- Locks the lower edge of a cart's plastic cover to the steel floor plate, so that the cover comes off only with a tool.
- Cover: 3 mm ABS, upright and nearly flat at this spot. Its lower edge hangs up to 58 mm below the plate's underside. The part is fixed to its inner face, with nothing visible outside.
- Floor plate: 6 mm steel with an M5 thread, 20 mm from the cover's inner face. The part lies flat against the plate, above it at some places and below it at others.
- Screw: M5 x 25 cap screw, driven square to the plate.
- Load: someone pulls or pushes the cover with 150 N.
- Six per cart, 1,200 a year.

A plain block does this job: 20 x 20 mm ABS bar, sawn to 30 mm. Being the same plastic as the cover, it bonds to it well. Its end face gives 400 mm² of bond, so a 150 N pull in line with the block is 150 / 400 = 0.4 MPa. A hand pulls at the cover's lower edge, though, and that bends the bond too. The lever is longest for a block on top of the plate: up to 58 + 6 + 10 = 74 mm below the block's middle. If one block took it all, this would add 150 x 74 / (20³ / 6) = 8.3 MPa, so 8.7 MPa at the bond's lower edge. That calls for a structural adhesive, such as a methacrylate for ABS, over the whole end face, and for a trial pull at the cover's edge before the series.

The 5.5 mm hole runs through the 20 mm height, 20 mm from the bonded end as the plate's thread asks. That leaves 10 mm to the free end. An M5 x 25 screw then has 5 mm in the 6 mm plate, one full diameter, and doesn't stick out on the far side.

The block is symmetrical top to bottom, so the same piece serves above and below the plate. The hole's 0.5 mm of clearance takes up small errors in where the block was bonded. Sawing and one drilled hole need no tool beyond a jig.

CAD program (CadQuery, mm):

```python
"""Skirt cleat. It is bonded into a shell and screwed to the floor plate, so that the shell comes off only with a tool.

The origin is on the hole's axis, at the block's underside; the end that is bonded to the shell is at x = 20.
"""

import cadquery as cq

CLEAR = {2.5: 2.9, 3: 3.4, 4: 4.5, 5: 5.5, 6: 6.6, 8: 9, 12: 13}
CLEAT_H = 20
SKIRT_CLEAT_L = 30
SKIRT_CLEAT_HOLE = 20

result = (
    cq.Workplane("XY")
    .center(SKIRT_CLEAT_HOLE - SKIRT_CLEAT_L / 2, 0)
    .rect(SKIRT_CLEAT_L, CLEAT_H)
    .extrude(CLEAT_H)
    .faces(">Z")
    .workplane(origin=(0, 0, CLEAT_H))
    .hole(CLEAR[5])
)
```
